Steel racks stand on a robot's painted aluminium load plate and must neither slide nor scratch it. Design the layer between them.

- The plate is 1,125 x 700 mm with corners of 80 mm radius and a 370 mm opening in its middle.
- Eight screw pockets, 38 mm wide, lie on a 540 mm circle, the first at 22.5° from the crosswise axis. The screws must stay within reach.
- Four 14 mm holes at 960 x 560 mm take the racks' pins, whose collars are up to 30 mm wide.
- A thin label of 114 x 60 mm is glued to the plate 488 mm ahead of the centre. It must not be rubbed by racks.
- Racks weigh 2,000 kg. The robot brakes at up to 1 m/s².
- The racks bring oil from the workshop.
- Added height is to stay under 5 mm; 200 a year.

Braking at 1 m/s² needs a friction of only 1/9.81 = 0.1, which dry rubber gives several times over; with oil on it, the grip is to be tested. The oil decides the kind: nitrile rubber resists it, where natural rubber would swell and come loose.

The mat is 3 mm thick, which stays 2 mm below the limit on height. It covers the whole plate, so a rack finds rubber wherever it rests.

Holes follow what must pass. They are 38 mm over the screws, so these can be undone with the mat in place, and 32 mm round the racks' pins, for their collars. A window of 116 x 62 mm leaves 1 mm round the label, which so lies well below the surface that racks touch.

Everything is one flat outline, laser-cut from sheet. This needs no die, and the mat is then glued down.

The model, in build123d:

```python
"""Mat."""

import math
from build123d import *

PLATE_W, PLATE_L, PLATE_R, OPENING_R = 700, 1125, 80, 185
MAT_T = 3
PLATE_BOLT_R = 270
PLATE_BOLTS = 8
PLATE_POCKET = 38
RACK_HOLES = (560, 960)
RACK_POCKET = 32
LABEL_Y = -488
LABEL_SIZE = (116, 62)


def polar(r, angle):
    return r * math.cos(math.radians(angle)), r * math.sin(math.radians(angle))


def circle_of(r, count, start=0):
    return [polar(r, start + 360 * k / count) for k in range(count)]


def corners(w, h):
    return [(x * w / 2, y * h / 2) for y in (-1, 1) for x in (-1, 1)]


PLATE_SCREWS = circle_of(PLATE_BOLT_R, PLATE_BOLTS, 22.5)


def plate_blank(pocket, rack_hole):
    with BuildSketch() as blank:
        RectangleRounded(PLATE_W, PLATE_L, PLATE_R)
        Circle(OPENING_R, mode=Mode.SUBTRACT)
        with Locations(*PLATE_SCREWS):
            Circle(pocket / 2, mode=Mode.SUBTRACT)
        with Locations(*corners(*RACK_HOLES)):
            Circle(rack_hole / 2, mode=Mode.SUBTRACT)
    return blank.sketch


with BuildPart() as mat:
    extrude(plate_blank(PLATE_POCKET, RACK_POCKET), MAT_T)
    with BuildSketch():
        with Locations((0, LABEL_Y)):
            RectangleRounded(*LABEL_SIZE, 5)
    extrude(amount=MAT_T, mode=Mode.SUBTRACT)

result = mat.part
```
